- A centrifuge's motor stands up through the floor of its cold bowl. This part closes the gap between them against spills and air.
- Heights are from the top of the bowl's floor, radii from the motor's axis.
- Bowl: a round hole of 88 mm radius in 1.2 mm stainless sheet.
- Motor: 55 mm radius up to height 40. A plastic cap on it has 55 mm radius at height 43, narrowing to 54.7 mm at 61.
- A 2.5 mm cable runs up the motor's side, inside this part, and goes in under the cap between heights 40 and 43.
- The motor sways on soft rubber mounts while the bowl stands still.
- Buckets hang round it: nothing may pass 67 mm radius above height 28.
- It comes out by hand from above, without tools, whenever the motor is lifted out.
- −10 to +40 °C; wiped with water or 70% ethanol.
- Quantity: 3,000 a year.

The seal must follow a swaying motor and still come out by hand, so it is a soft sleeve pressed from EPDM. That rubber bears water and ethanol and stays flexible at −10 °C.

At the bowl, a bead reaches 1.5 mm under the sheet. Its sloping lower edge leads it through the hole, and the 0.9 mm groove squeezes the 1.2 mm sheet. A lip lies on the floor for another 10 mm.

At the top, a neck of 54 mm inside radius grips the cap over 9 mm of height. The cap stretches it by 0.8 to 0.9 mm, which holds and seals it without a clamp.

Between the two, a 2 mm wall stands at least 4 mm off the motor, so it clears the 2.5 mm cable and can bend as the motor sways. It stays within 64 mm radius where the buckets hang. The lower web falls 3 mm outward, so spills run off to the bowl's floor.

The part in build123d (millimetres):

```python
"""Motor boot. z runs up the motor's axis; the top of the bowl's floor, the brief's height 0, lies at z = 115."""

from build123d import *

BOWL_T = 1.2
BOWL_FLOOR = 115
BOWL_HOLE = 88
MOTOR_D = 110
MOTOR_TOP = 155
CAP_TOP = 176


def outline(points):
    """A polygon; a third number rounds that corner."""
    with BuildSketch() as sketch:
        Polygon(*[p[:2] for p in points], align=None)
        for x, y, radius in (p for p in points if len(p) > 2):
            fillet(sketch.vertices().sort_by_distance((x, y, 0))[0], radius)
    face = sketch.face()
    return face if face.normal_at().Z > 0 else -face


def turned(points):
    """Revolves (radius, z) points about z."""
    with BuildPart() as part:
        with BuildSketch(Plane.XZ):
            add(outline(points))
        revolve(axis=Axis.Z)
    return part.part


r, z, neck = BOWL_HOLE, BOWL_FLOOR, MOTOR_D / 2 - 1

result = turned([(r - 2.5, z - 4.5), (r - 0.5, z - 4.5), (r + 1.5, z - 2), (r + 1.5, z - BOWL_T + 0.3), (r + 0.3, z - BOWL_T + 0.3), (r + 0.3, z), (r + 10, z), (r + 10, z + 2), (r - 0.5, z + 2),
               (neck + 10, z + 5, 6), (neck + 7, MOTOR_TOP + 4), (neck + 2, MOTOR_TOP + 9), (neck + 2, CAP_TOP - 4), (neck, CAP_TOP - 4), (neck, MOTOR_TOP + 8), (neck + 5, MOTOR_TOP + 3),
               (neck + 8, z + 3, 8), (r - 2.5, z)])
```
